Where the fast sun shaft meets the slower axle shaft, end to end inside the planet carrier, something has to keep the two apart. The same piece, held in the carrier by a circlip, also stops the carrier from wandering along its spline.

Zero is a shoulder in the carrier, at the bottom of a 75 mm bore; the shoulder is a ring from about 63 to 75 mm. The circlip's near face is 5.1 mm in front of it. The sun's end, a flat 46 mm across, comes to 5.5 mm in front. The axle shaft's end, 55 mm across, stops 0.5 mm behind. The sun turns about 300 rpm faster than the carrier at top speed, and the thrust is light, from friction only. It is oily in there. 3,000 a year.

This is a flat disc with a hole, turned from C45. The thrust is light and the faces are oiled, so it is left unhardened.

At 5 mm thick it has 0.1 mm of play between shoulder and circlip, so the ring snaps in without force. The sun and the axle shaft then each keep about 0.5 mm of end play.

The outside is 74.8 mm, 0.2 mm under the carrier's bore, so it drops in by hand. A 1 mm chamfer on the edge that goes in first leads it and clears the corner at the shoulder. The hole is 24 mm, which leaves a ring 11 mm wide for the sun's end to rub on.

The part in CadQuery (millimetres):

```python
"""Thrust spacer.

z is measured along the axle from its middle. The carrier's shoulder, zero in the brief, is at z = SPACER_SEAT; in front of it is toward lower z.
"""

import cadquery as cq

SPACER_D = 75
SPACER_SEAT = 192
SPACER_T = 5

result = (
    cq.Workplane("XY", origin=(0, 0, SPACER_SEAT - SPACER_T))
    .circle((SPACER_D - 0.2) / 2)
    .extrude(SPACER_T)
    .faces(">Z")
    .edges()
    .chamfer(1)
    .faces(">Z")
    .workplane(origin=(0, 0, SPACER_SEAT))
    .hole(24)
)
```
